- Drives a gantry's carriage along a fixed rack. Datum: pinion axis, and the middle of the rack's face; heights run toward the gearbox.
- Rack: module 2, right-hand helix of 19.53 degrees, pressure angle 20 degrees, 24 wide, hardened. One turn must move 133.3 mm.
- Gearbox shaft: 20 k6, end at height 27, key 6 x 6 x 20, M6 thread in its end. A spacer on its shoulder gives a stop face at height 61.
- Needle bearing without inner ring, for a 35 mm race, from height 21 to 41.
- A floor lies 15 mm below the datum.
- 12 N m at up to 600 rpm; 0.6 kN at the teeth, 1.0 kN at the bearing.
- Grease, indoor air, 300 a year.

At module 2 and this helix the tooth pitch is 6.67 mm, so 133.3 mm a turn means 20 teeth, left-handed to suit the rack. The pitch diameter is 42.4 mm.

Teeth and bearing race both need a hard skin, so the piece is 16MnCr5, turned, slotted, hobbed and case hardened, with bore and race ground afterward. The 35 mm hub is smaller than the 37.4 mm tooth root, so the hob runs out over it freely.

The toothed part is 22 mm wide and ends 5 mm above the floor. A long hub reaches the stop face, and its outside is the needles' inner race.

Only 24 mm of the bore is ground to fit the shaft. A groove takes the slotting tool's chips, and beyond it the bore is 20.5 mm. An M6 x 40 from below draws the pinion onto the shaft, with its head sunk between the teeth's ends.

The part in build123d (millimetres):

```python
"""X pinion."""

import math
from collections import namedtuple
from build123d import *

def row(count, pitch, about=0):
    return [about + pitch * (k - (count - 1) / 2) for k in range(count)]


Thread = namedtuple("Thread", "d pitch core clear head seat key")
M5 = Thread(5, 0.8, 4.2, 5.5, 8.5, 9.5, 4)
M6 = Thread(6, 1, 5, 6.6, 10, 11, 5)
EDGE = 0.5  # chamfers on the hub's end, outside and at the bore
Guide = namedtuple("Guide", "width height waist screw hole seat sink top gap block_w block_l steel_l along across deep nipple")
X_GUIDE = Guide(20, 17.5, 14.6, M5, 6, 9.5, 8.5, 30, 4.6, 44, 77.5, 50.5, 36, 32, 6, 12)
HELIX = math.degrees(math.acos(0.3 * math.pi))  # 19 deg 31' 42": three teeth to ten modules of rack
PRESSURE = 20
BACKLASH = 0.04  # taken off the teeth of rack and pinion each
PINION_TEETH = 20
RACK_SCREW_PITCH = 125
Rack = namedtuple("Rack", "module side length screws")
X_RACK = Rack(2, 24, 900, row(7, RACK_SCREW_PITCH, 437.5))


def tooth_pitch(rack):
    return math.pi * rack.module / math.cos(math.radians(HELIX))


def pitch_radius(rack):
    return PINION_TEETH * tooth_pitch(rack) / (2 * math.pi)


SEAT_Z = 38
PAD_Z = 15
CARRIAGE_T = 16
CARRIAGE_Z = SEAT_Z + X_GUIDE.top
RECESS = 2
X_PLATE = (90, 144, 12)
HUB_BEARING = (35, 42, 20)
SHAFT_D = 20
SHAFT_SHOULDER = -4
SHAFT_END = -40
KEY = (6, 6, 20)
SPACER = (20, 28, 2)  # shim ring DIN 988
X_FACE_Z = CARRIAGE_Z + CARRIAGE_T - RECESS + X_PLATE[2]
X_MESH = X_FACE_Z - PAD_Z - X_RACK.side / 2  # from the gearbox's face
HUB_FACE = SHAFT_SHOULDER - SPACER[2]
Pinion = namedtuple("Pinion", "rack mesh low high hub_l neck_d screw_l")
X_PINION = Pinion(X_RACK, X_MESH, -10, 12, 42, 34, 40)
BORE_FIT, BORE_RELIEF, BORE_DEEP = 24, (26.5, 3), 35  # ground length, chip groove, depth in all
BORE_CLEAR, KEYWAY_TO, CENTRE_GRIP = 20.5, 12.8, 12


def pinion_seat(pinion):
    """Height of the centre screw's seat."""
    return pinion.mesh + SHAFT_END + CENTRE_GRIP - pinion.screw_l


def cap_seat(thread, sink):
    CounterBoreHole(thread.clear / 2, thread.seat / 2, sink)


def below(points, z=0):
    return [Pos(x, y, z) * Rot(180, 0, 0) for x, y in points]


def turned(outline):
    """A solid of revolution about z from corners (radius, z)."""
    with BuildPart() as body:
        with BuildSketch(Plane.XZ):
            Polygon(*outline, align=None)
        revolve(axis=Axis.Z)
    return body.part


def involute_gear(teeth, radius, pressure, thickness, root, tip, points=5):
    """A gear's section with a tooth on +x; thickness is the tooth's on the pitch circle."""
    base = radius * math.cos(pressure)
    roll = lambda r: math.tan(math.acos(min(base / r, 1))) - math.acos(min(base / r, 1))
    start = max(base, root)
    flank = [(r, thickness / (2 * radius) + roll(radius) - roll(r)) for r in (start + (tip - start) * (k / (points - 1)) ** 1.5 for k in range(points))]
    at = lambda r, a: Vector(r * math.cos(a), r * math.sin(a))
    edges, step, foot = [], 2 * math.pi / teeth, flank[0][1]
    for turn in (k * step for k in range(teeth)):
        for side in (-1, 1):
            curve = [at(r, turn + side * a) for r, a in flank]
            edges.append(Edge.make_three_point_arc(*curve) if points == 3 else Edge.make_spline(curve))
            if start > root:
                edges.append(Edge.make_line(at(root, turn + side * foot), curve[0]))
        edges.append(Edge.make_three_point_arc(at(tip, turn - flank[-1][1]), at(tip, turn), at(tip, turn + flank[-1][1])))
        edges.append(Edge.make_three_point_arc(at(root, turn + foot), at(root, turn + step / 2), at(root, turn + step - foot)))
    return Face(Wire(edges))


pinion = X_PINION

m, radius, top = pinion.rack.module, pitch_radius(pinion.rack), pinion.mesh + HUB_FACE
pressure = math.atan(math.tan(math.radians(PRESSURE)) / math.cos(math.radians(HELIX)))
twist = -math.degrees(math.tan(math.radians(HELIX)) / radius)  # degrees a millimetre, left hand
section = involute_gear(PINION_TEETH, radius, pressure, tooth_pitch(pinion.rack) / 2 - BACKLASH, radius - 1.25 * m, radius + m)
hub, neck, bore, step, width = HUB_BEARING[0] / 2, pinion.neck_d / 2, SHAFT_D / 2, top - pinion.hub_l, pinion.high - pinion.low
relief, fit_end = BORE_RELIEF[0] / 2, top - BORE_FIT
with BuildPart() as gear:
    add(Solid.extrude_linear_with_rotation(Pos(0, 0, pinion.low) * Rot(0, 0, twist * pinion.low) * section, (0, 0, pinion.low), (0, 0, width), twist * width))
    add(turned([(0, pinion.high), (neck, pinion.high), (neck, step), (hub, step), (hub, top - EDGE), (hub - EDGE, top), (0, top)]))
    add(turned([(0, top), (0, top - BORE_DEEP), (BORE_CLEAR / 2, top - BORE_DEEP), (BORE_CLEAR / 2, fit_end - BORE_RELIEF[1]), (relief, fit_end - BORE_RELIEF[1]),
                (relief, fit_end), (bore, fit_end), (bore, top - EDGE), (bore + EDGE, top)]), mode=Mode.SUBTRACT)
    with Locations((0, 0, fit_end)):
        Box(KEYWAY_TO, KEY[0], BORE_FIT, align=(Align.MIN, Align.CENTER, Align.MIN), mode=Mode.SUBTRACT)
    with Locations(*below([(0, 0)], pinion.low)):
        cap_seat(M6, pinion_seat(pinion) - pinion.low)

result = gear.part
```
